Under the nose of a robot's outer arm, the lower end of a rotary spline nut sticks out and spins, and it needs a fixed guard around it. Measured down from the arm's flat underside, the nut's fixed bearing ring, 47.96 mm across, projects 3 mm, and the spinning tail, 31 mm across, reaches 22 mm; a closing plate 68 mm across and 4.5 mm thick, with a 32 mm hole round the tail, belongs at 20 mm, and six M4 screws on a 56 mm circle come up through plate and guard into the arm. The guard carries no working load, is seen and touched in a dry assembly hall, and is needed 1,000 times a year.

This is a round guard with no working load, so I turn it from 6061 bar, mill the flat on its flare, drill it and paint it. A casting would need its own die and would still have to be bored.

It is 20 mm high, so the closing plate lands where it should, and 68 mm across to match that plate. The top 4 mm is bored to 48 mm. This fits over the 3 mm of fixed ring that projects, so the ring centres the guard and 1 mm is left above the step. This bore must be masked for painting: a coat of 0.06 mm would take 0.12 mm off it, and the ring has only 0.04 mm of play.

Below the step the bore narrows to 33 mm, which clears the spinning tail by 1 mm a side and leaves solid metal for the screws. Six 4.5 mm holes pass straight through, with 3.75 mm of wall outside them.

Near the arm the outside flares to 77 mm at 45°, and one side of the flare is cut flat. The lower edge has a 0.5 mm chamfer.

The model, in build123d:

```python
"""Nut housing. z = 0 is its lower end, on the closing plate; the arm's underside is at z = 20."""

import math
from types import SimpleNamespace as Sizes
from build123d import *

CLEAR = {3: 3.4, 4: 4.5, 5: 5.5, 6: 6.6, 8: 9}
LEAD = 0.5  # lead-in chamfer
TRAY_Z = 202
DECK_Z = 214
NUT = Sizes(ring=48, ring_l=15, flange=64, flange_t=6, circle=56, end=36, end_z=16, tail=31, end_circle=26)
HOUSING_D = 68
HOUSING_H = 20
FLARE = 5
FLARE_CUT = 35
HANG = (Align.CENTER, Align.CENTER, Align.MAX)


def sin(angle):
    return math.sin(math.radians(angle))


def cos(angle):
    return math.cos(math.radians(angle))


def polar(radius, angle, centre=(0, 0)):
    return centre[0] + radius * cos(angle), centre[1] + radius * sin(angle)


def bolt_circle(diameter, count, start=0, centre=(0, 0)):
    return [polar(diameter / 2, start + 360 * k / count, centre) for k in range(count)]


def at_height(points, z, turn=Rot()):
    return [Pos(x, y, z) * turn for x, y in points]


HOUSING_SCREWS = bolt_circle(NUT.circle, 6, 30)


def section(*points):
    """Half section (radius, height) for a revolve about z."""
    with BuildSketch(Plane.XZ) as sketch:
        Polygon(*points, align=None)
    return sketch.sketch


def drill(places, diameter, depth):
    with Locations(*places):
        Cylinder(diameter / 2, depth, align=HANG, mode=Mode.SUBTRACT)


def housing_outside():
    r = HOUSING_D / 2
    return [(r - LEAD, 0), (r, LEAD), (r, HOUSING_H - FLARE), (r + FLARE - LEAD, HOUSING_H - LEAD), (r + FLARE - LEAD, HOUSING_H)]


def housing_inside():
    r, floor = NUT.ring / 2, HOUSING_H - (NUT.ring_l - DECK_Z + TRAY_Z) - 1
    return [(r + LEAD, HOUSING_H), (r, HOUSING_H - LEAD), (r, floor), (NUT.tail / 2 + 1, floor), (NUT.tail / 2 + 1, 0)]


with BuildPart() as housing:
    revolve(section(*housing_outside(), *housing_inside()), Axis.Z)
    split(bisect_by=Plane.YZ.offset(FLARE_CUT), keep=Keep.BOTTOM)
    drill(at_height(HOUSING_SCREWS, HOUSING_H), CLEAR[4], HOUSING_H)

result = housing.part
```
